A small motor drives a toy's wheel through a face gear, and this is the first gear, fixed on the motor's shaft. The shaft is 2 mm thick, knurled, and stands 8 mm out of the motor.

Take the motor's front face as datum, with distances along the shaft. The face gear's axis crosses at 12.6 mm, square to the shaft. It has 30 teeth of module 0.5, between radii of 7.3 and 8.3 mm, and they will be shaped to suit yours. The reduction is 3:1. The face gear's disc lies 3.3 mm from the shaft's axis. On its own axis it carries a hub 6.3 mm across, which you must not touch. The motor's bearing boss stands out 1.6 mm.

Speed is up to 13,000 rpm. A slipping clutch further on limits the torque here to 1.3 mN m. It runs in grease and should be quiet. We use 200,000 a year.

A reduction of 3:1 against 30 teeth means 10 teeth. At a pressure angle of 20° so few teeth would be undercut at the root, so I shift the profile outward by 0.4 of the module. The tips then reach 6.3 mm across, which clears the disc by 0.15 mm.

The load is small: 1.3 mN m at 2.5 mm radius is about 0.5 N on the tooth. Acetal carries that easily, runs quietly and costs little to mould in these numbers.

The harder task is holding on to the shaft. The bore is 1.94 mm, pressed over the 2 mm knurl for 5.8 mm. About 1.1 mm of material remains between bore and tooth root. The far end is closed by a floor of 0.9 mm, and the shaft's end meets it, so every pinion stops at the same place without a gauge. That makes it 6.7 mm long, from 2.2 to 8.9 mm, and leaves 0.55 mm to the face gear's hub. The closed end also gives the mould a central gate.

The part in CadQuery (millimetres):

```python
"""Pinion. Z runs along the shaft, away from the motor; z = 0 is the open end, 2.2 mm from the motor's front face."""

import math
import cadquery as cq

LEAD_IN = 0.3  # the chamfer at the mouth of a bore
MODULE = 0.5
SHIFT = 0.4
BACKLASH = 0.1
PINION = 10
PIN_D = 2
TIGHT = 0.06
MOTOR_SHAFT = 8
PINION_AT, PINION_FLOOR = 2.2, 0.9
PINION_L = MOTOR_SHAFT - PINION_AT + PINION_FLOOR


def polar(start, far, angle):
    return start[0] + far * math.cos(math.radians(angle)), start[1] + far * math.sin(math.radians(angle))


def bore(d, deep, size=LEAD_IN):
    """A bore up from z = 0, with the chamfer at its mouth."""
    return (
        cq.Workplane("XZ")
        .polyline([(0, 0), (d / 2 + size, 0), (d / 2, size), (d / 2, deep), (0, deep)])
        .close()
        .revolve(360, (0, 0, 0), (0, 1, 0))
    )


def toothed(teeth, shift):
    """The outline of an involute gear of 20 degrees, with a tooth on +X."""
    pitch, pressure = MODULE * teeth / 2, math.radians(20)
    base, root, tip = pitch * math.cos(pressure), pitch - MODULE * (1.25 - shift), pitch + MODULE * (min(shift, 0.3) + 1)
    middle = (base + tip) / 2

    def inv(a):
        return math.tan(a) - a

    def half(r):
        thick = MODULE * (math.pi / 2 + 2 * shift * math.tan(pressure)) - BACKLASH / 2
        return math.degrees(thick / (2 * pitch) + inv(pressure) - inv(math.acos(min(base / r, 1))))

    def spot(k, r, way):
        return polar((0, 0), r, k * 360 / teeth + way * half(r))

    outline = cq.Workplane("XY").moveTo(*spot(-1, root, 1))
    for k in range(teeth):
        outline = (
            outline.lineTo(*spot(k, root, -1))
            .lineTo(*spot(k, base, -1))
            .threePointArc(spot(k, middle, -1), spot(k, tip, -1))
            .lineTo(*spot(k, tip, 1))
            .threePointArc(spot(k, middle, 1), spot(k, base, 1))
            .lineTo(*spot(k, root, 1))
        )
    return outline.close()


pinion = toothed(PINION, SHIFT).extrude(PINION_L)
# pressed on the knurl of the motor's 2 mm shaft, until the shaft's end meets the floor of the bore
pinion = pinion.cut(bore(PIN_D - TIGHT, PINION_L - PINION_FLOOR))

result = pinion
```
